A robot's head turns on an upright shaft, 50 a year. The datum is the underside of the head's yoke, which is held by four M4 screws from above on a 36 mm circle. Two bearings of 25 by 37 by 7 mm, 28.8 mm across their inner rings, carry the shaft in a fixed housing: the upper one's top is 60 mm below the datum, the lower one's underside 96. A sleeve 22 mm long stands between their inner rings. A gear with a 25 mm bore sits from 103 to 120 mm below, its M4 set screw in the lowest 9 mm, and brings up to 7.4 N m. A fixed collar of 46.6 mm inside diameter surrounds the shaft up to 9 mm below the datum. A 3 mm lead and a 5 mm lead pass through the middle with their plugs on, the larger a USB-C of up to 12.4 by 6.5 mm. A visitor may push the head sideways with 50 N, 127 mm above the datum.

The USB-C plug measures 14 mm across its corners, so the bore is 16 mm. In a 25 mm shaft that leaves a 4.5 mm wall. The push bends it most at the upper bearing: 50 N x 190 mm = 9.5 N m, over 1,277 mm³, or 7.4 MPa. Aluminium 6061 is ample.

It is turned in one piece, 120 mm long. The top is a flange 45 mm across and 8 mm thick, tapped for the yoke's screws; it begins 1 mm above the fixed collar. Below it the shaft is 28.5 mm, a shoulder that meets only the upper bearing's inner ring. Both bearings go on from below, and a circlip groove under the lower one holds them.

From the groove down the diameter is 24.96 mm, so the rings slide easily as far as the groove and the gear slips on. From the groove up to the shoulder it is 25 mm k5, and the upper ring is pressed along all 36 mm of it. A milled flat, 9 mm long, gives the gear's set screw its hold.

The bore's lower edge is rounded to a 1 mm radius, since the leads twist past it as the head turns and would chafe on a sharp one.

CAD program (CadQuery, mm):

```python
"""Pan shaft."""

import cadquery as cq

HORN_H = 5
BEAM_T = 8
BEAM_Z = 1170
BEAM_TOP = BEAM_Z + BEAM_T
NECK_POST_LENGTH = 50
NECK_PLATE_T = 4
NECK_PLATE_Z = BEAM_TOP + NECK_POST_LENGTH
NECK_Z = NECK_PLATE_Z + NECK_PLATE_T
NECK_HIGH = 40
NECK_SEATS = (0, NECK_HIGH - 4 - 7)  # where the two 6805 bearings begin, above the plate
GEAR_W = 8
GEAR_Z, GEAR_HUB = NECK_Z - HORN_H - 2 - GEAR_W, (42, 9)
PAN_D, PAN_BORE, PAN_FOOT, PAN_FLAT = 25, 16, GEAR_Z - GEAR_HUB[1], 11.5
PAN_GROOVE = (23.9, NECK_Z - 1.3, NECK_Z)  # DIN 471 25
YOKE_Z = 1328
YOKE_SCREWS = (18, 45, 360, 4)  # radius, start, angle, count
PAN_FLANGE = (45, 8)


def make_pan_shaft():
    """Hollow for the head's cables. z = 0 is the floor under the robot; the yoke's underside, the datum, is at YOKE_Z."""
    r, (groove, start, end), (d, high), collar = PAN_D / 2, PAN_GROOVE, PAN_FLANGE, NECK_Z + NECK_SEATS[1] + 7
    profile = [
        (PAN_BORE / 2, PAN_FOOT), (r - 1.02, PAN_FOOT), (r - 0.02, PAN_FOOT + 1), (r - 0.02, start),
        (groove / 2, start), (groove / 2, end), (r, end), (r, collar), (14.25, collar),
        (14.25, YOKE_Z - high), (d / 2, YOKE_Z - high), (d / 2, YOKE_Z - 0.5), (d / 2 - 0.5, YOKE_Z), (PAN_BORE / 2, YOKE_Z),
    ]
    shaft = cq.Workplane("XZ").polyline(profile).close().revolve(360, (0, 0, 0), (0, 1, 0))

    screws = cq.Workplane("XY", origin=(0, 0, YOKE_Z - high)).polarArray(*YOKE_SCREWS).circle(4 / 2).extrude(2 * high)
    shaft = shaft.cut(screws)

    # for the gear's set screw
    flat = cq.Workplane("XY", origin=(PAN_FLAT + 5, 0, PAN_FOOT)).box(10, 20, GEAR_HUB[1], centered=(True, True, False))
    shaft = shaft.cut(flat)

    # the leads twist past this edge
    return shaft.faces("<Z").edges(cq.selectors.RadiusNthSelector(0)).fillet(1)


result = make_pan_shaft()
```
